This plate closes one end of a slide stage's frame and carries the belt drive's housing. Heights are from the frame's underside, x from the centreline.

Inner side: the frame has M5 threads at (±59, 7) and (±64.5, 56.5) and 4 mm dowels, 6 proud, at (±42, 15). Two stop buffers with M4 studs 6 long sit at (±28, 70); together they may push with 4 kN.

Outer side: the housing has M5 threads at (±36, 23) and (±36, 59) and dowels, 6 proud, at (±36, 41). Nothing can reach its screws from the housing's side. The belt pulls it against the plate with up to 1,200 N. The belt is 30 wide and its two runs span z 18.3 to 63.7.

Top: a thin cover rests on the plate, flat at z 90.2 out to x 36.5, then falling at 8° from x 40 to z 84 at x 58. It takes an M5 screw at x ±47 on each slope, 5.5 beyond the frame's end.

The bed below is 140 wide, and only the frame may bear on it. Allow 15 mm of length. We build 600 a year.

The belt's pull presses housing, plate and frame together, so the screws don't carry it. They do carry the buffers' 4 kN, which acts above them: about 2.5 kN on each upper frame screw, or 180 MPa in an M5. I mill the plate from 6061-T6 plate, 12 thick, and anodise it.

That thickness suits the holes. A 6.5 deep counterbore sinks an M5 head and leaves 5.5 under it. The frame screws enter from outside. The housing screws enter from inside, so the housing goes on before the plate is fitted. The buffer threads are blind, 7.5 deep for the 6 mm studs.

A window 36 by 50 passes both belt runs, with 3 mm beside them and 2.3 above and below. Its corners have a 4.5 radius for the cutter.

Each dowel pair gets one reamed hole and one slot, so the pins' spacing needn't be exact. The top follows the cover's inside, with the M5 threads square to the slopes. The foot stops 0.3 above the bed.

CAD program (build123d, mm):

```python
"""Drive end plate."""

import math
from build123d import *

PITCH = {3: 0.5, 4: 0.7, 5: 0.8, 6: 1.0}
TAP_DRILL = {3: 2.5, 4: 3.3, 5: 4.2, 6: 5.0}
CLEARANCE = {3: 3.4, 4: 4.5, 5: 5.5, 6: 6.6}
COUNTERBORE = {4: 8, 5: 10, 6: 11}
HEAD_SINK = 6.5  # depth of the M5 counterbores
MOUTH = 0.4  # lead-in of tapped and reamed holes
EDGE = 0.5  # chamfer on machined edges
DOWEL_D = 4
DOWEL_DEPTH = 7
DOWEL_SLOT_L = 5
DOWEL_SLIP_D = DOWEL_D + 0.02
WIDTH = 140
PLATE_T = 12
PORTS = [(59, 7), (64.5, 56.5)]  # the frame's M5 threads
BASE_DOWEL_Z = 15
PLATE_FOOT = 4
PLATE_LIFT = 0.3  # only the base bears on the machine's bed
PLATE_HIP_Z, PLATE_NECK_X, PLATE_NECK_Z, PLATE_EAVE_Z = 59, 63.5, 66, 79
ROOF_X, ROOF_Z, ROOF_ANGLE, ROOF_IN_X = 58, 84, 8, 40
CROWN_X, COVER_TOP, COVER_T = 36.5, 92, 1.8
PLATE_H = COVER_TOP - COVER_T
CORNER_R, HOLLOW_R = 3, 4.5
COVER_SCREW_X, COVER_SCREW_Y, COVER_THREAD = 47, 6.5, 10
WINDOW_W, WINDOW_H = 36, 50
BUFFER_X = 28
BUFFER_Z = 70
BUFFER_THREAD = 7.5
RAIL_X = 42
SHAFT_Z = 41
HOUSING_SCREW_X, HOUSING_SCREW_Z = 36, 18
SIDES = (-1, 1)
PORT_SPOTS = [(side * x, z) for x, z in PORTS for side in SIDES]
BASE_DOWEL_SPOTS = [(side * RAIL_X, BASE_DOWEL_Z) for side in SIDES]
HOUSING_SCREW_SPOTS = [(side * HOUSING_SCREW_X, up * HOUSING_SCREW_Z) for up in SIDES for side in SIDES]
HOUSING_DOWEL_SPOTS = [(side * HOUSING_SCREW_X, 0) for side in SIDES]
BUFFER_SPOTS = [(side * BUFFER_X, BUFFER_Z) for side in SIDES]
DOWN = (Align.CENTER, Align.CENTER, Align.MAX)


def symmetric(half):
    """A face from the right half of its outline, given as (x, z, corner radius) from the bottom up."""
    corners = half + [(-x, z, r) for x, z, r in reversed(half)]
    with BuildSketch() as face:
        with BuildLine():
            FilletPolyline(*[(x, z) for x, z, _ in corners], radius=[r for _, _, r in corners], close=True)
        make_face()
    return face.sketch


def plain_hole(d, depth):
    Cylinder(d / 2, depth, align=DOWN, mode=Mode.SUBTRACT)


def lead_in(d, width=MOUTH):
    Cone(d / 2, d / 2 + width, width, align=DOWN, mode=Mode.SUBTRACT)


def tapped_hole(size, depth, blind=True, mouth=MOUTH):
    plain_hole(size, depth)
    if mouth:
        lead_in(size, mouth)
    if blind:
        plain_hole(TAP_DRILL[size], depth + 3 * PITCH[size])


def reamed_hole(d, depth, mouth=MOUTH):
    plain_hole(d, depth + 1)
    lead_in(d, mouth)


def counterbored_hole(size, depth, sink=HEAD_SINK):
    plain_hole(CLEARANCE[size], depth)
    plain_hole(COUNTERBORE[size], sink)


def dowel_slot(rim):
    with BuildSketch() as slot:
        SlotOverall(DOWEL_SLOT_L + 2 * rim, DOWEL_SLIP_D + 2 * rim)
    return slot.sketch


def dowel_seats(face, spots):
    """A reamed hole for the first dowel and a slot for the second, so that their spacing needn't be exact."""
    hole, slot = (face.location * Pos(*spot) for spot in spots)
    with Locations(hole):
        reamed_hole(DOWEL_SLIP_D, DOWEL_DEPTH)
    extrude(slot * dowel_slot(0), -DOWEL_DEPTH - 1, mode=Mode.SUBTRACT)
    loft([slot * dowel_slot(MOUTH), slot * Pos(0, 0, -MOUTH) * dowel_slot(0)], ruled=True, mode=Mode.SUBTRACT)


def facing(y, way):
    """The plane across the stage at y that looks along way, with its first axis along x."""
    return Plane((0, y, 0), x_dir=(-way, 0, 0), z_dir=(0, way, 0))


def roof_height(x):
    return ROOF_Z + (ROOF_X - x) * math.tan(math.radians(ROOF_ANGLE))


def roof_corners():
    """The top of an end plate, which is also the inside of the cover."""
    return [(ROOF_X, ROOF_Z, CORNER_R), (ROOF_IN_X, roof_height(ROOF_IN_X), HOLLOW_R), (CROWN_X, PLATE_H, 1)]


def roof_seat(side, y):
    """Where a cover screw enters an end plate, square to the slope."""
    return Location((side * COVER_SCREW_X, y, roof_height(COVER_SCREW_X)), (0, side * ROOF_ANGLE, 0))


def plate_section():
    half = WIDTH / 2
    return symmetric([(half - PLATE_FOOT + PLATE_LIFT, PLATE_LIFT, CORNER_R), (half, PLATE_FOOT, CORNER_R), (half, PLATE_HIP_Z, CORNER_R),
                      (PLATE_NECK_X, PLATE_NECK_Z, HOLLOW_R), (PLATE_NECK_X, PLATE_EAVE_Z, 1), *roof_corners()])


def end_plate():
    """The plate without its window and the housing's holes. The inner face lies on y = 0, the outer one toward -y."""
    with BuildPart() as plate:
        extrude(Plane.XZ * plate_section(), PLATE_T, dir=(0, -1, 0))
        chamfer(plate.faces().sort_by(Axis.Y)[0].edges(), EDGE)
        with Locations(facing(-PLATE_T, -1)):
            with Locations(*PORT_SPOTS):
                counterbored_hole(5, PLATE_T)
        dowel_seats(facing(0, 1), BASE_DOWEL_SPOTS)
        with Locations(facing(0, 1)):
            with Locations(*BUFFER_SPOTS):
                tapped_hole(4, BUFFER_THREAD)
        with Locations(*[roof_seat(side, COVER_SCREW_Y - PLATE_T) for side in SIDES]):
            tapped_hole(5, COVER_THREAD)
    return plate.part


with BuildPart() as plate:
    add(end_plate())
    with BuildSketch(facing(0, 1)):  # window for the belt
        with Locations((0, SHAFT_Z)):
            RectangleRounded(WINDOW_W, WINDOW_H, HOLLOW_R)
    extrude(amount=-PLATE_T, mode=Mode.SUBTRACT)
    with Locations(facing(0, 1)):  # housing screws
        with Locations(*[(x, SHAFT_Z + z) for x, z in HOUSING_SCREW_SPOTS]):
            counterbored_hole(5, PLATE_T)
    dowel_seats(facing(-PLATE_T, -1), [(x, SHAFT_Z + z) for x, z in HOUSING_DOWEL_SPOTS])

result = plate.part
```
